- Carries three cranks of a cycloidal reducer and turns a robot link.
- Depths run from the output face.
- Link: 162 mm outer register, 10 mm deep, sealed with 2 mm cord; 85 mm inner register, 3 mm deep; M12 on a 115 mm circle at 30, 150 and 270°, ±11°; M6 on 143 mm at the same angles, plus 0, ±20 and ±30°.
- Crank axes: 42 mm radius at 90, 210, 330°. On each, a 69 mm planet gear at depth 6.5 to 13.5, and a 35 mm bearing cup at 26 to 38, backed by a 1 mm shim and a circlip.
- Main bearing: 131 mm bore, depth 27 to 41.5; tilt 1,764 N m, thrust 11,760 N.
- Seal: 168 mm, lip at depth 18.2, in a 184 mm housing bore that ends at depth 10.
- Input gear: 20 mm shaft through the centre, 19 mm pinion at depth 3.5 to 14.5.
- Two discs orbit by 1.5 mm at depth 42 to 64. On each crank a 1 mm thrust washer lies against them, at depth 41 to 42. At 65.5 a hold flange supports the cranks' far ends; 1,225 N m crosses that joint.
- 3,000 a year.

The hold flange must be tied to this part through the orbiting discs, so I forge three pillars in one piece with the plate, in 42CrMo4. They stand between the cranks. Each reaches 9 mm round the centres of two M10 threads, 53.5 mm from the axis, and one 10 mm locating-pin hole at 40 mm. Six screws at 37.5 kN hold 1,440 N m at friction 0.12, against 1,225; the pins help under tilt.

Any play at the cups shows at the output, so their seats are 34.98 mm, line-bored together with the hold flange's.

The seal lip climbs a 30° ramp from 161 mm and runs 2.2 mm inside its ground track. A 180 mm collar shields it.

Planet pockets of 71 mm clear the gears by 1 mm all round. They leave only 2 mm of steel under the O-ring groove and cut the 85 mm register to three 15 mm lands; registers and crank radius are fixed.

CAD program (CadQuery, mm):

```python
"""Output carrier. z runs towards the output face, which lies at z = 86: a depth in the brief is 86 - z."""

import math
import cadquery as cq

LEAD_IN, EDGE_BREAK = 0.5, 0.3  # chamfers on turned edges, pillar ends, bores and holes; on the planet pockets
MODULE = 1
PLANET_TEETH = 68
PINION_TEETH = 16
CRANK_RADIUS = MODULE * (PLANET_TEETH + PINION_TEETH) / 2
CRANK_ANGLES = (90, 210, 330)
MAIN_BORE = 131
MAIN_W = 15
TAPER_OD = 35
TAPER_W = 15
ECCENTRIC_W = 11
MAIN_SEAT_D = MAIN_BORE + 0.02
CUP_SEAT_D = TAPER_OD - 0.02
WASHER_T = 1
WASHER_ROOM = 0.5  # from a washer to the carrier's plate or the hold flange
SPACER_T = 2
SHIM_T = 1
SEAL_BORE = 168
SEAL_NOSE_D, SEAL_RAMP = SEAL_BORE - 7, 30  # ISO 6194-1 lead-in for the lip
CORD_GROOVE_W = 2.7
CORD_GROOVE_DEPTH = 1.5
BORE_GROOVE_D = 37
BORE_GROOVE_W = 1.6
Z_LIP = 5  # the hold flange's shoulder and the housing's motor end
Z_PACK = Z_LIP + SPACER_T + MAIN_W  # the discs begin
Z_MIDDLE = Z_PACK + ECCENTRIC_W
Z_PACK_END = Z_MIDDLE + ECCENTRIC_W
Z_SPLIT = Z_PACK - WASHER_T - WASHER_ROOM  # the hold flange meets the pillars
Z_PLATE = Z_PACK_END + WASHER_T + WASHER_ROOM  # the pillars' feet
Z_FRONT_CUP = Z_PACK_END + WASHER_T + TAPER_W
Z_SHOULDER = Z_PACK_END + MAIN_W
Z_POCKET = 70  # the floor under the planets
Z_RIM = 76  # the housing's output end and the collar's face
Z_FACE = 86
OUTPUT_D, COLLAR_D, CENTRE_BORE = 162, 180, 40
COLLAR_T, SHOULDER_RELIEF = 2.5, 0.5
Z_LAND = Z_SHOULDER + SHOULDER_RELIEF
Z_TRACK = Z_LAND + (SEAL_BORE - SEAL_NOSE_D) / 2 / math.tan(math.radians(SEAL_RAMP))  # the seal's track begins
Z_OUTPUT_CORD = 79
POCKET_D, RECESS_D, REGISTER_D, DISH_D = 71, 78, 85, 63
REGISTER_DEPTH, DISH_H = 3, 3  # cranks, planets and pinion lie under the register's floor
PILLAR_ANGLES = (30, 150, 270)
PILLAR_WALL, PILLAR_FILLET = 9, 1  # round the centres of its two screws and its pin
BIG_RADIUS, BIG_SPREAD, BIG_THREAD = 57.5, (-11, 11), 12
SMALL_RADIUS, SMALL_SPREAD, SMALL_THREAD = 71.5, (-30, -20, 0, 20, 30), 6
BIG_DEPTH, SMALL_DEPTH, SCREW_DEPTH = 18, 12, 18  # of full thread
PITCH = {6: 1, 8: 1.25, 10: 1.5, 12: 1.75}  # ISO 261 coarse
TAP_DRILL = {6: 5, 8: 6.8, 10: 8.5, 12: 10.2}
TAP_ROOM = 3  # pitches of drilled hole under a blind thread
DRILL_POINT = 140
HOLD_D = 144
SCREW_RADIUS, SCREW_SPREAD = 53.5, (-10, 10)
SCREW_D = 10
DOWEL_RADIUS = 40
DOWEL_HOLE_DEPTH = 17
DOWEL_DRILL = 9.8
DOWEL_HOLE = 9.98


def polar(radius, angle):
    return radius * math.cos(math.radians(angle)), radius * math.sin(math.radians(angle))


def spots(radius, angles, spread=(0,)):
    """Centres on a circle: a group at each angle, spread to both sides of it."""
    return [polar(radius, angle + aside) for angle in angles for aside in spread]


CRANK_SPOTS = spots(CRANK_RADIUS, CRANK_ANGLES)
SCREW_SPOTS = spots(SCREW_RADIUS, PILLAR_ANGLES, SCREW_SPREAD)
DOWEL_SPOTS = spots(DOWEL_RADIUS, PILLAR_ANGLES)
BIG_SPOTS = spots(BIG_RADIUS, PILLAR_ANGLES, BIG_SPREAD)
SMALL_SPOTS = spots(SMALL_RADIUS, PILLAR_ANGLES, SMALL_SPREAD)


def half_section(*corners):
    """Half a turned section, from corners (diameter, z) or (diameter, z, chamfer)."""
    places = [cq.Vector(d / 2, z) for d, z, *_ in corners]
    points = []
    for i, (_, _, *edge) in enumerate(corners):
        if edge:
            for neighbour in (places[i - 1], places[(i + 1) % len(places)]):
                points.append(places[i] + (neighbour - places[i]).normalized() * edge[0])
        else:
            points.append(places[i])
    return cq.Workplane("XZ").polyline([(p.x, p.y) for p in points]).close()


def turned(*corners):
    return half_section(*corners).revolve(360, (0, 0, 0), (0, 1, 0))


def drill_point(d):
    return d / 2 / math.tan(math.radians(DRILL_POINT / 2))


def blind_hole(d, depth, drill, drilled):
    """A countersunk hole down from z = 0: d to depth, then the drill's size and its point."""
    return turned(
        (0, 0), (d + 2 * LEAD_IN, 0), (d, -LEAD_IN), (d, -depth),
        (drill, -depth), (drill, -drilled), (0, -drilled - drill_point(drill)))


def tapped_hole(thread, depth):
    return blind_hole(thread, depth, TAP_DRILL[thread], depth + TAP_ROOM * PITCH[thread])


def upward(hole):
    return hole.rotate((0, 0, 0), (1, 0, 0), 180)


def placed(tool, centres, z=0):
    """Copies of a tool at the centres, raised by z."""
    return cq.Workplane("XY").newObject([tool.val().moved(cq.Location(cq.Vector(x, y, z))) for x, y in centres])


def pillar_corners(angle):
    """A pillar's pin and its two screws, anticlockwise."""
    return [polar(DOWEL_RADIUS, angle), *spots(SCREW_RADIUS, [angle], SCREW_SPREAD)]


groove_d, z_collar, z_register = OUTPUT_D - 2 * CORD_GROOVE_DEPTH, Z_RIM - COLLAR_T, Z_FACE - REGISTER_DEPTH
carrier = turned(
    (CENTRE_BORE, Z_PLATE), (MAIN_SEAT_D, Z_PLATE, LEAD_IN), (MAIN_SEAT_D, Z_SHOULDER), (HOLD_D, Z_SHOULDER), (HOLD_D, Z_LAND),
    (SEAL_NOSE_D, Z_LAND), (SEAL_BORE, Z_TRACK), (SEAL_BORE, z_collar),
    (COLLAR_D, z_collar, LEAD_IN), (COLLAR_D, Z_RIM, LEAD_IN), (OUTPUT_D, Z_RIM),
    (OUTPUT_D, Z_OUTPUT_CORD), (groove_d, Z_OUTPUT_CORD), (groove_d, Z_OUTPUT_CORD + CORD_GROOVE_W), (OUTPUT_D, Z_OUTPUT_CORD + CORD_GROOVE_W),
    (OUTPUT_D, Z_FACE, LEAD_IN), (REGISTER_D, Z_FACE, LEAD_IN), (REGISTER_D, z_register), (RECESS_D, z_register),
    (RECESS_D, Z_POCKET + DISH_H), (DISH_D, Z_POCKET), (CENTRE_BORE, Z_POCKET, LEAD_IN))

for angle in PILLAR_ANGLES:
    carrier = carrier.union(
        cq.Workplane("XY", origin=(0, 0, Z_SPLIT))
        .polyline(pillar_corners(angle)).close()
        .offset2D(PILLAR_WALL)
        .extrude(Z_PLATE - Z_SPLIT))


def at_pillar_foot(edge):
    """On the plate's face, but not one of its own circles round the axis."""
    centre = edge.Center()
    return abs(centre.z - Z_PLATE) < 0.01 and math.hypot(centre.x, centre.y) > 1


carrier = carrier.edges().filter(at_pillar_foot).fillet(PILLAR_FILLET)
carrier = carrier.faces("<Z").edges().chamfer(LEAD_IN)

# a planet's pocket, with the crank's bearing seat and its ring groove below
z_groove = Z_FRONT_CUP + SHIM_T
seat_mouth = CUP_SEAT_D + 2 * LEAD_IN
crank_bore = turned(
    (0, Z_PLATE), (seat_mouth, Z_PLATE), (CUP_SEAT_D, Z_PLATE + LEAD_IN),
    (CUP_SEAT_D, z_groove), (BORE_GROOVE_D, z_groove), (BORE_GROOVE_D, z_groove + BORE_GROOVE_W), (CUP_SEAT_D, z_groove + BORE_GROOVE_W),
    (CUP_SEAT_D, Z_POCKET - LEAD_IN), (seat_mouth, Z_POCKET),
    (POCKET_D, Z_POCKET), (POCKET_D, Z_FACE - EDGE_BREAK), (POCKET_D + 2 * EDGE_BREAK, Z_FACE), (0, Z_FACE))

carrier = (
    carrier
    .cut(placed(crank_bore, CRANK_SPOTS))
    .cut(placed(tapped_hole(BIG_THREAD, BIG_DEPTH), BIG_SPOTS, Z_FACE))
    .cut(placed(tapped_hole(SMALL_THREAD, SMALL_DEPTH), SMALL_SPOTS, Z_FACE))
    .cut(placed(upward(tapped_hole(SCREW_D, SCREW_DEPTH)), SCREW_SPOTS, Z_SPLIT))
    .cut(placed(upward(blind_hole(DOWEL_HOLE, DOWEL_HOLE_DEPTH - 1, DOWEL_DRILL, DOWEL_HOLE_DEPTH)), DOWEL_SPOTS, Z_SPLIT))
)

result = carrier
```
